- Receives the end of a long hose-guide tube, pushed in blind from behind, and seals it where it passes from a pressurised motor room (0.7 bar) to a gear room.
- Datum: a bearing's rear face, z = 0, positive toward the motor room.
- Tube: 69.5 mm across at its end, 66 mm inside, tapered to 67.3 mm at the tip. Fitted, its tip stands at z = 7.
- Seal: O-ring 69 by 3.
- Housing: an 84 mm bore, opening to 95 mm at z = 2.5 for the bearing. The bearing's outer ring, 95 mm, may hold this part; its inner ring turns.
- Gearboxes behind the housing leave a circle of 86 mm.
- Hoses slide through the tube and past its end.
- 300 a year.

Nobody can see the tube arrive, so the part has to steer it. Its mouth is 79 mm wide and narrows at about 20° to a 69.7 mm bore, which catches a tip nearly 6 mm off centre. The bore begins 7 mm before the O-ring's groove, so the tube is centred before it touches rubber. The groove leaves 2.4 mm for the 3 mm cord, a squeeze of 20%.

Beyond the tube's tip a lip closes the bore to 66 mm, the same as the tube's inside, so hoses meet no step. It leaves the tube 3 mm of room for length errors.

Outside, a body just under 84 mm fits the housing and clears the gearboxes. A 2.5 mm flange is trapped behind the bearing, and is relieved inside 90 mm so that it touches the outer ring only. The O-ring seals only the tube, so the body and the flange's rear face are set in the housing with retaining compound, which shuts the 0.06 mm of clearance there. The loads are small and every surface is round: I turn it from aluminium hollow bar.

CAD program (build123d, mm):

```python
"""Guide bush. Here the bearing's rear face lies at z = -82, and the motor room toward negative z."""

import math
from collections import namedtuple
from build123d import *

Bearing = namedtuple("Bearing", "bore outside width")
PITCH = {3: 0.5, 4: 0.7, 5: 0.8, 6: 1, 8: 1.25, 10: 1.5, 12: 1.75, 14: 2, 16: 2, 20: 2.5}
COUNTERSINK = 12  # for countersunk holes, of which this part has none
FIT = 0.06  # taken off the diameter of a pilot
GUIDE_END = -89
GUIDE_LAND = (69.5, 30)
BULKHEAD = (-86, -72)
BEARINGS = {"6815": Bearing(75, 95, 10), "6820": Bearing(100, 125, 13), "7005": Bearing(70, 81, 5), "8005": Bearing(80, 91, 5), "8008": Bearing(80, 96, 8), "9008": Bearing(90, 106, 8),
            "11008": Bearing(110, 126, 8)}
BULKHEAD_BORE = 84
GUIDE_FLANGE = 2.5
GUIDE_BORE = 69.7
GUIDE_SEAL_AT = -98
GUIDE_SEAT = BULKHEAD[1] - BEARINGS["6815"].width - GUIDE_FLANGE
GUIDE_GROOVE = (GUIDE_LAND[0] / 2 + 2.4, GUIDE_SEAL_AT - 2, GUIDE_SEAL_AT + 2)  # radius, from and to
GUIDE_BUSH = [(39.5, -120), ((BULKHEAD_BORE - FIT) / 2, -120, 1), ((BULKHEAD_BORE - FIT) / 2, GUIDE_SEAT), (47.3, GUIDE_SEAT, 0.3), (47.3, GUIDE_SEAT + GUIDE_FLANGE), (45, GUIDE_SEAT + GUIDE_FLANGE),
              (42, GUIDE_SEAT + 1.5), (33, GUIDE_SEAT + 1.5, 1), (33, GUIDE_END + 3), (GUIDE_BORE / 2, GUIDE_END + 3), (GUIDE_BORE / 2, GUIDE_GROOVE[2]), GUIDE_GROOVE[::2], GUIDE_GROOVE[:2],
              (GUIDE_BORE / 2, GUIDE_GROOVE[1]), (GUIDE_BORE / 2, -107)]


def chamfered(profile):
    """The corners of a closed profile; (r, z, c) is a corner that is broken by c."""
    points = []
    for k, (r, z, *size) in enumerate(profile):
        for other in (profile[k - 1], profile[(k + 1) % len(profile)]) if size else ():
            t = size[0] / math.dist((r, z), other[:2])
            points.append((r + (other[0] - r) * t, z + (other[1] - z) * t))
        if not size:
            points.append((r, z))
    return points


def half_section(profile):
    """The sketch of a closed profile (radius, z)."""
    return Face(Wire.make_polygon([(r, 0, z) for r, z in chamfered(profile)]))


def revolved(profile):
    return Solid.revolve(half_section(profile), 360, Axis.Z)


def hole_profile(holes):
    r, depth, point = holes.d / 2, holes.depth, math.tan(math.radians(31))
    if holes.kind == "tap":
        core, drilled = r - PITCH[holes.d] / 2, depth + 3 * PITCH[holes.d]
        return [(0, 1), (r, 1), (r, -depth), (core, -depth), (core, -drilled), (0, -drilled - core * point)]
    if holes.kind == "sunk":
        return [(0, 1), (COUNTERSINK / 2 + 1, 1), (r, r - COUNTERSINK / 2), (r, -depth), (0, -depth - r * point)]
    return [(0, 1), (r, 1), (r, -depth), (0, -depth - r * point * (holes.kind != "flat"))]


def drill(*tables):
    """Takes the holes out of the piece in hand."""
    if tables:
        add([place * revolved(hole_profile(holes)) for holes in tables for place in holes.places], mode=Mode.SUBTRACT, clean=False)


profile = GUIDE_BUSH
holes = ()

with BuildPart() as piece:
    revolve(half_section(profile))
    drill(*holes)

result = piece.part
```
